Background: a small CNC mill's table is shared between jobs. This part stays on the table, and an air clamping fixture, among others, drops onto it and returns to the same place. Five are needed a year.

Positions are from the part's centre, x along the table:
- Table: T-slots at y = -48 and +59.5 mm. M6 x 20 cap bolts go into T-nuts and should end about 14 mm below the table's face.
- Fixture location: two 6 mm pins, a round one at x = -88.9 and a diamond one, which bears along y only, at x = +114.3, both at y = 0 and standing 7.2 mm proud of its underside. Return within 0.05 mm.
- Fixture screws, M6: x = -165.1, -63.5, +38.1 and +190.5, y = 0.
- The fixture's flat underside may cover table bolts. Its clamp heels press down at x = -202 and +222.
- Later fixtures need similar holes elsewhere.
- Room: 560 x 200 mm. Mass under 3.5 kg. Coolant mist.

The fixture's pins and screws all fall on a 25.4 mm pitch, so a full grid serves this fixture and later ones. Twenty columns by seven rows alternate between M6 threads and holes reamed 6.03 mm, which leave a 6 mm pin 0.03 mm of clearance.

The plate is milled from 6061-T6, 508 x 174 x 12.7 mm, and weighs about 2.9 kg. A 19 mm plate would pass 4 kg. The length carries both clamp heels with over 30 mm to spare.

Six table bolts stand in two rows over the slots, midway between grid columns, so their counterbores keep clear of the holes. Each counterbore is 12 mm wide and 7 mm deep. A 6 mm head sits 1 mm below the surface, where the fixture can cover it, and the 20 mm bolt ends 14.3 mm below the plate. Tapped mouths are countersunk so that no raised thread lifts a fixture.

The model, in CadQuery:

```python
"""Tooling plate."""

import cadquery as cq

INCH = 25.4
EDGE_BREAK = 0.3
M6 = (6, 1, 5)
M6_CLEAR = 6.6
MOUTH = 0.4  # a tapped mouth is countersunk this much beyond the thread, a side
DOWEL_D = 6
DOWEL_SLIP_D = DOWEL_D + 0.03
TOOLING_L, TOOLING_W, TOOLING_T = 20 * INCH, 174, INCH / 2
GRID, GRID_COLUMNS, GRID_ROWS = INCH, 20, 7
TABLE_BOLT_X, TABLE_BOLT_PITCH, TABLE_BOLT_Y = -GRID, 8 * GRID, (-48, 59.5)
TABLE_BOLT_BORE = 12
TABLE_BOLT_DEPTH = 7


def grid_point(column, row):
    return (column - (GRID_COLUMNS - 1) / 2) * GRID, (row - (GRID_ROWS - 1) / 2) * GRID


GRID_TAPPED, GRID_REAMED = ([grid_point(c, r) for r in range(GRID_ROWS) for c in range(GRID_COLUMNS) if (c + r) % 2 == odd] for odd in (0, 1))
TABLE_BOLTS = [(TABLE_BOLT_X + k * TABLE_BOLT_PITCH, y) for y in TABLE_BOLT_Y for k in (-1, 0, 1)]

plate = (
    cq.Workplane("XY")
    .box(TOOLING_L, TOOLING_W, TOOLING_T, centered=(True, True, False))
    .edges("not |Z")
    .chamfer(EDGE_BREAK)
    .faces(">Z")
    .workplane(origin=(0, 0, TOOLING_T))
    .pushPoints(GRID_TAPPED)
    .cskHole(M6[0], M6[0] + 2 * MOUTH, 90)
    .pushPoints(GRID_REAMED)
    .hole(DOWEL_SLIP_D)
    .pushPoints(TABLE_BOLTS)
    .cboreHole(M6_CLEAR, TABLE_BOLT_BORE, TABLE_BOLT_DEPTH)
)

result = plate
```
